Design the rotating housing of a brushless outrunner that drives a drone's propeller directly. Heights are from the motor's mounting face, on the shaft's axis.

The fixed stator is 28 mm across, from 7 to 16 mm high; its coils reach 17.8 mm, within radius 13.1. Around it run fourteen arc magnets, 10 x 4.6 x 0.9 mm, from 6.5 to 16.5 mm high, with a 0.2 mm air gap. They are glued inside a steel ring of 33 mm outside diameter, 10 mm tall; your piece carries the ring and must space the magnets evenly.

The shaft is 5.03 mm where it enters, with a 6.5 mm collar whose upper face is at 16.5. The propeller's 13 mm hub is clamped at 20.5 by a nut on the shaft. Wires need the lowest 5 mm.

Peak torque is 0.35 N m, speed up to 31,500 rpm, unloaded on a full battery. The coils need cooling air. Outdoors, -20 to 40 °C. 8,000 a year.

At 31,500 rpm with a 0.2 mm air gap, the shaft bore and the ring's seat must run true to each other. The bell is turned from 7075 bar with both seats cut in one chucking, then milled.

The bore is 5 mm, a press on the shaft. The nut clamps propeller and hub against the shaft's collar, so drive torque passes from the skirt through the spokes to the propeller's seat.

The ring seat is 33.03 mm, which leaves a thin bond. The skirt outside it is only 0.5 to 1 mm thick, because the steel ring backs it almost to its edge at 5.5 mm.

A comb of fourteen pockets, 4.8 mm wide and 0.8 deep, spaces the 4.6 mm magnets without a separate jig.

The web starts at 18.2 mm, 0.4 above the coils. Six windows let air through and leave spokes 2.6 mm wide. Peak torque puts 0.35 N m / (6 x 14.7 mm) = 4 N on each, which is little.

CAD program (build123d, mm):

```python
"""Motor bell."""

import math
from build123d import *

LEAD_IN = 0.3
CORNER = 1.6  # inside corners of routed and milled outlines
STATOR_D = 28
STATOR_H = 9
STATOR_Z = 7
AIR_GAP, MAGNET_T, MAGNET_H, MAGNET_W, POLES = 0.2, 0.9, 10, 4.6, 14  # the magnets cover 0.72 of the pole pitch
MAGNET_Z = STATOR_Z + (STATOR_H - MAGNET_H) / 2
COMB_H, POCKET_W, POCKET_R = 0.8, MAGNET_W + 0.2, 16.2  # a comb in the bell spaces the magnets
FLUX_T = 1.4
BOND = 0.06
FLUX_ID = STATOR_D + 2 * (AIR_GAP + MAGNET_T)
FLUX_OD = FLUX_ID + 2 * FLUX_T
FLUX_SEAT, SEAT_LEAD_IN = FLUX_OD + BOND / 2, 0.2
BELL_D, BELL_RIM_D, BELL_Z, BELL_TOP, PROP_SEAT, SEAT_D = 35, 34, 5.5, 19.5, 20.5, 13
BELL_ROOM_D, WEB_Z, HUB_D, HUB_Z, COMB_Z = 28.6, 18.2, 9, MAGNET_Z + MAGNET_H, MAGNET_Z + MAGNET_H - COMB_H
SPOKES, SPOKE_W, WINDOW_R, WINDOW_Z = 6, 2.6, 14.7, WEB_Z - 0.3
NOTCH_R, NOTCH_W, NOTCH_Z = 15.5, 2, 18.9
SHAFT_D = 5


def about_axis(half):
    """An outline from its half on the +y side."""
    return [*half, *((x, -y) for x, y in reversed(half))]


def along(motor, sweep, u, v=0):
    """The point u from the start (motor) in the direction sweep, in degrees, and v to the left of that line."""
    c, s = math.cos(math.radians(sweep)), math.sin(math.radians(sweep))
    return motor[0] + u * c - v * s, motor[1] + u * s + v * c


def shape(points, radius=0.0, inside=None):
    """A polygon as a face; its outside corners are rounded by radius and its inside ones by inside."""
    pts = [Vector(*p) for p in points]
    if sum(a.X * b.Y - b.X * a.Y for a, b in zip(pts, pts[1:] + pts[:1])) < 0:
        pts.reverse()
    corners = []
    for a, b, c in zip(pts[-1:] + pts, pts, pts[1:] + pts[:1]):
        u, v = (a - b).normalized(), (c - b).normalized()
        r, half = radius if inside is None or u.cross(v).Z < 0 else inside, math.radians(u.get_angle(v)) / 2
        corners.append((b + u * r / math.tan(half), b + (u + v).normalized() * (r / math.sin(half) - r), b + v * r / math.tan(half)) if r else (b, b, b))
    edges = []
    for (p, q, r), following in zip(corners, corners[1:] + corners[:1]):
        edges += [Edge.make_three_point_arc(p, q, r)] if p != r else []
        edges.append(Edge.make_line(r, following[0]))
    return Face(Wire(edges))


def bell_window():
    """The opening between two spokes, about +x."""
    half = 180 / SPOKES
    with BuildSketch() as window:
        apex = (SPOKE_W / 2 / math.sin(math.radians(half)), 0)
        add(shape([apex, along(apex, -half, 20), along(apex, half, 20)]))
        Circle(WINDOW_R, mode=Mode.INTERSECT)
        Circle(SEAT_D / 2 + 0.3, mode=Mode.SUBTRACT)
        fillet(window.vertices(), CORNER)
    return window.sketch


def magnet_pocket():
    """The gap between two teeth of the comb, about +x; it opens into the coils' room."""
    return shape(about_axis([(POCKET_R - POCKET_W, POCKET_W / 2), (POCKET_R, POCKET_W / 2)]), CORNER)


BELL_CROWN = [(BELL_RIM_D / 2, BELL_TOP - 0.8), (BELL_RIM_D / 2 - 0.8, BELL_TOP), (SEAT_D / 2 + 1, BELL_TOP + 0.5), (SEAT_D / 2, PROP_SEAT)]

seat, rim = FLUX_SEAT / 2, BELL_RIM_D / 2
with BuildPart() as bell:
    with BuildSketch(Plane.XZ):
        with BuildLine():
            SagittaArc((rim, BELL_Z), BELL_CROWN[0], rim - BELL_D / 2)
            Polyline(*BELL_CROWN, (SHAFT_D / 2, PROP_SEAT),
                     (SHAFT_D / 2, HUB_Z + LEAD_IN), (SHAFT_D / 2 + LEAD_IN, HUB_Z), (HUB_D / 2, HUB_Z), (HUB_D / 2, WEB_Z), (BELL_ROOM_D / 2, WEB_Z), (BELL_ROOM_D / 2, COMB_Z),
                     (seat, COMB_Z), (seat, BELL_Z + SEAT_LEAD_IN), (seat + SEAT_LEAD_IN, BELL_Z), (rim, BELL_Z))
        make_face()
    revolve(axis=Axis.Z)
    with BuildSketch(Plane.XY.offset(COMB_Z)):
        with PolarLocations(0, POLES):
            add(magnet_pocket())
    extrude(amount=COMB_H, mode=Mode.SUBTRACT)
    with BuildSketch(Plane.XY.offset(WINDOW_Z)):
        with PolarLocations(0, SPOKES):
            add(bell_window())
    extrude(amount=3, mode=Mode.SUBTRACT)
    with BuildSketch(Plane.XY.offset(NOTCH_Z)):  # a notch in the rim at the end of each spoke
        with PolarLocations(NOTCH_R + 3, SPOKES, 180 / SPOKES):
            SlotCenterToCenter(6, NOTCH_W)
    extrude(amount=2, mode=Mode.SUBTRACT)

result = bell.part
```
